In a patient table's pedestal, this bracket passes the lift of a ball nut to the moving frame, rated 10 kN upward and 14 kN at peak. From the screw's axis, the frame's steel plate, 20 mm thick, has its face 68 mm away, and covers stand 37 mm off on the opposite side. The nut has a 50 mm body and, below the bracket, a flange 12 mm thick with four M8 threads on a 65 mm circle, at 45° to the direction of the frame; 150 tables are built a year.

The flange pushes up from below, so the patient's weight presses it against the bracket and the four M8 screws only keep it there. The bracket is then a short cantilever of 68 mm.

I cut it by laser from 20 mm S355 and weld its root to the frame. The root is 102 mm wide: 14 kN × 68 mm over 102 × 20² / 6 gives 140 MPa at peak and 100 MPa at the rated load. Beside the nut's hole the lever is shorter, and the stress stays lower in spite of the metal cut away for nut and screws: at the weakest section, 21.5 mm from the axis, 40 mm of width is left, and 14 kN × 21.5 mm over 40 × 20² / 6 gives 113 MPa at peak.

The hole is 50.5 mm, which lets the nut settle to the screw before its screws are tightened. Without holes for those four M8 screws the nut couldn't be fastened, so the plate has four of 9 mm on the 65 mm circle, at 45° to the direction of the frame; they are drilled after the laser, as only 2.75 mm of metal stays between each and the nut's hole. Toward the covers the plate ends 36 mm from the axis, leaving 1 mm. One edge slopes outward to the root, where the moment is greatest.

The part in OpenSCAD (millimetres):

```openscad
// Nut bracket.

$fn = 96;

TABLE_X = 1500;  // middle of the table's column
RAISE_SCREW = [1326, -60];
CHEEK_HALF = 86;
RAM_PLATE_T = 20;

t = 20;
eps = 1;

root = TABLE_X - CHEEK_HALF - RAM_PLATE_T - RAISE_SCREW[0];
aside = 65 / sqrt(8);  // of the nut's screws, along x and along y: they stand at 45 degrees on a circle of 65
screw_holes = [for (x = [-aside, aside], y = [-aside, aside]) [x, y, 9]];  // for M8, drilled after the laser
holes = concat([[0, 0, 50.5]], screw_holes);  // x, y, d

module outline() {
    // rounds the inner corner where the slope begins
    offset(r = -10) offset(delta = 10) {
        hull() {
            for (y = [-42 + 6, 37 - 6])
                translate([-36 + 6, y]) circle(r = 6);
            translate([0, -42]) square([root, 37 + 42]);
        }
        polygon([[10, -42], [root, -42], [root, 60], [10, 37]]);
    }
}

difference() {
    linear_extrude(t) outline();
    for (h = holes)
        translate([h[0], h[1], -eps]) cylinder(d = h[2], h = t + 2 * eps);
}
```
